The cord leaves a 1U socket strip through this end cap, which also carries one rack bracket. Sizes in mm: y, z from the section's centre; x outward from the channel's end.

- Channel: 44 x 44, inner walls y ±20.6. Screw ports, 5 across, at y ±19, z 0, for 2.9 screws with heads 5.5 across and 2.4 high.
- Its open top, 40 wide, z 20 to 22, must be filled to x -8. The last face plate's lip reaches x -4.2 below z 19.8.
- Cord: 7.4 to 9.4 across, at z 7.
- Bracket: pegs need sockets 4.4 x 4.8, at least 6 deep, at y ±10.7. Corner keys need slots 1.6 wide and 1.5 deep, meeting at y ±14.7, z ±15.7: two legs of 5.4 inward, a 2.1 by 2.1 spur outward. No opening may reach live parts.
- A 60 N cord pull drives the cord's anchorage outward. Its end face, y ±15 up to z 3, rests at x -6.8.
- 10,000 a year.

It touches no live part, so PP V0 serves. Every feature runs along x, so a two-plate mould needs no slide.

The plate is 4.5 mm thick, hollowed to a 2 mm skin except at the screw pads. The screw heads are sunk 2 mm, which leaves 2.5 mm of plastic under them.

Four spigots, 5 mm long, straddle the screw ports and take the bracket's load off the screws.

The peg sockets are 8.5 mm deep, more than the plate, so they run on into two arms that reach x -6. The arms close the sockets with 2 mm of plastic. They also stop the cord's anchorage after 0.8 mm of travel. The corner slots are 2 mm deep with 1.2 mm backs, so they are blind too.

A tongue, 39.5 mm wide and 2 mm thick, fills the open top. Its two ribs end at x -3.5, short of the face plate's lip. The cord hole is 9.6 mm with a broken edge.

The part in FreeCAD (millimetres):

```python
"""Cord cap. Here z = 0 is the channel's underside, 22 below the section's centre."""

import math

import FreeCAD as App
import Part
from FreeCAD import Vector

SIZE = 44                                   # width and height, within 1U of IEC 60297
HALF = SIZE / 2
CORD_TONGUE, CORD_PLATE = 8, 4.5
DRAFT = 0.5
SKIN, RIB_T = 2, 1.2
SCREW_CLEAR = 3.2
WALL = 1.4
RIM_Y = 20
PORT_Y, PORT_D = 19, 5
PLAY_Y = 0.25
FACE_Y = RIM_Y - PLAY_Y
LAP = 4
SOCKET_HOLE_Y, SOCKET_HOLE = 10.7, (4.4, 4.8)       # square sockets for the rack bracket's pegs
KEY_Y, KEY_Z, KEY_W, KEY_LEG, KEY_SPUR = 14.7, 15.7, 1.6, 5.4, 2.1    # corner slots for its keys
HEAD_SINK = 2
HEAD_ROOM = 6.2
SPIGOT, SPIGOT_T, SPIGOT_H = 5, 2, 6        # they straddle the screw ports and take the bracket's load
SPIGOT_PITCH = PORT_D + SPIGOT_H + 0.3
RIB_PITCH, PAD_H = 12, 10
ARM, ARM_L = (7.6, 8), 6                    # the arms round the peg sockets stop the cord's anchorage
CORD_Z = 29
CORD_HOLE = 9.6

INWARD = Vector(-1, 0, 0)


def key_slots(x, depth, width=KEY_W):
    """The slots of all four corners, from x inward."""
    start = cap_point(x, KEY_Y, KEY_Z)
    legs = []
    for dy, dz in ((-KEY_LEG, 0), (0, -KEY_LEG), (KEY_SPUR, KEY_SPUR)):
        end = start + Vector(0, dy, dz)
        along = Vector(0, dy, dz) * (width / 2 / math.hypot(dy, dz))
        side = Vector(0, -along.z, along.y)
        outline = Part.Wire([
            Part.LineSegment(start + side, end + side).toShape(),
            Part.Arc(end + side, end + along, end - side).toShape(),
            Part.LineSegment(end - side, start - side).toShape(),
            Part.Arc(start - side, start - along, start + side).toShape(),
        ])
        legs.append(Part.Face(outline).extrude(INWARD * depth))
    slots = legs[0].fuse(legs[1:]).removeSplitter()
    slots = slots.fuse(slots.mirror(Vector(0, 0, 0), Vector(0, 1, 0)))
    return slots.fuse(slots.mirror(Vector(0, 0, HALF), Vector(0, 0, 1)))


def cap_point(x, y, z):
    """Across an end cap, about the strip's axis; the profile ends at x = 0 and +x is outward."""
    return Vector(x, y, HALF + z)


def pair(y, z=0):
    return [(-y, z), (y, z)]


def rectangle(x, y, z, width, height, radius=0):
    """A wire across the cap, centred on y and z."""
    a, b = width / 2 - radius, height / 2 - radius
    signs = ((-1, -1), (1, -1), (1, 1), (-1, 1))
    corners = [cap_point(x, y + i * a, z + j * b) for i, j in signs]
    if not radius:
        return Part.makePolygon(corners + corners[:1])

    arcs = []
    middle = radius * math.sqrt(0.5)
    for (i, j), centre in zip(signs, corners):
        first, last = Vector(0, i * radius, 0), Vector(0, 0, j * radius)
        if i != j:
            first, last = last, first
        arcs.append(
            Part.Arc(centre + first, centre + Vector(0, i * middle, j * middle), centre + last)
        )
    edges = []
    for arc, following in zip(arcs, arcs[1:] + arcs[:1]):
        edges.append(arc.toShape())
        edges.append(Part.LineSegment(arc.EndPoint, following.StartPoint).toShape())
    return Part.Wire(edges)


def blocks(x, length, places, width, height, draft=0, radius=0):
    """A block at each place, from x along the strip, narrowing by the draft."""
    inset = abs(length) * math.tan(math.radians(draft))
    return [
        Part.makeLoft(
            [
                rectangle(x, y, z, width, height, radius),
                rectangle(
                    x + length, y, z, width - 2 * inset, height - 2 * inset,
                    radius - inset if radius else 0,
                ),
            ],
            True,
            True,
        )
        for y, z in places
    ]


def end_cap(plate, tongue):
    inside, room = plate - SKIN, SIZE - 2 * SKIN
    spigot_y = HALF - WALL - 0.2 - SPIGOT_T / 2
    spigots = pair(spigot_y, -SPIGOT_PITCH / 2) + pair(spigot_y, SPIGOT_PITCH / 2)

    # hollow inside, but for the screw pads
    hollow = blocks(0, inside, [(0, 0)], room, room)[0]
    hollow = hollow.cut(
        blocks(0, inside, pair(PORT_Y), 2 * (PORT_Y - SOCKET_HOLE_Y), PAD_H)
    )
    hollow = hollow.cut(blocks(0, inside, spigots, SPIGOT_T, SPIGOT_H))
    hollow = hollow.cut(blocks(0, inside, pair(RIB_PITCH / 2, HALF - SKIN), RIB_T, 5))

    cap = blocks(0, plate, [(0, 0)], SIZE, SIZE, DRAFT, 0.8)[0]
    cap = cap.makeFillet(0.4, [e for e in cap.Edges if e.BoundBox.XMin > plate - 0.01])
    cap = cap.cut(hollow)

    # backs shut the key slots off from the live parts
    back_y, back_z = (room / 2 + KEY_Y + 1) / 2, (room / 2 + KEY_Z + 1) / 2
    cap = cap.fuse(key_slots(inside, RIB_T, KEY_W + 2 * RIB_T))
    cap = cap.fuse(
        blocks(
            inside, -RIB_T, pair(back_y, -back_z) + pair(back_y, back_z),
            room / 2 - KEY_Y + 1, room / 2 - KEY_Z + 1,
        )
    )

    # tongue between the rims
    cap = cap.fuse(blocks(0, -tongue, [(0, HALF - SKIN / 2)], 2 * FACE_Y, SKIN, DRAFT))

    # its ribs end short of the last face plate's lip
    cap = cap.fuse(
        blocks(0, LAP + 0.5 - tongue, pair(RIB_PITCH / 2, HALF - SKIN - 1), RIB_T, 3, DRAFT)
    )

    cap = cap.fuse(blocks(0, -SPIGOT, spigots, SPIGOT_T, SPIGOT_H, DRAFT))
    cap = cap.fuse(blocks(inside, -inside - ARM_L, pair(SOCKET_HOLE_Y), *ARM, DRAFT))
    cap = cap.removeSplitter()
    cap = cap.cut(
        blocks(plate, SKIN - ARM_L - plate, pair(SOCKET_HOLE_Y), *SOCKET_HOLE, DRAFT, 0.4)
    )
    cap = cap.cut(key_slots(plate, SKIN))
    return cap.cut([
        Part.makeCylinder(SCREW_CLEAR / 2, plate, cap_point(plate, y, z), INWARD)
        for y, z in pair(PORT_Y)
    ])


# head recesses, open to the sides
cap = end_cap(CORD_PLATE, CORD_TONGUE)
cap = cap.cut(blocks(CORD_PLATE, -HEAD_SINK, pair(PORT_Y + HEAD_ROOM / 2), HEAD_ROOM, 4.4))
cap = cap.cut([
    Part.makeCylinder(HEAD_ROOM / 2, HEAD_SINK, cap_point(CORD_PLATE, y, z), INWARD)
    for y, z in pair(PORT_Y)
])

cord = Vector(CORD_PLATE, 0, CORD_Z)
cap = cap.cut(Part.makeCylinder(CORD_HOLE / 2, SKIN, cord, INWARD))
cap = cap.cut(Part.makeCone(CORD_HOLE / 2 + 0.3, CORD_HOLE / 2, 0.3, cord, INWARD))

result = cap.removeSplitter()
Part.show(result)
```
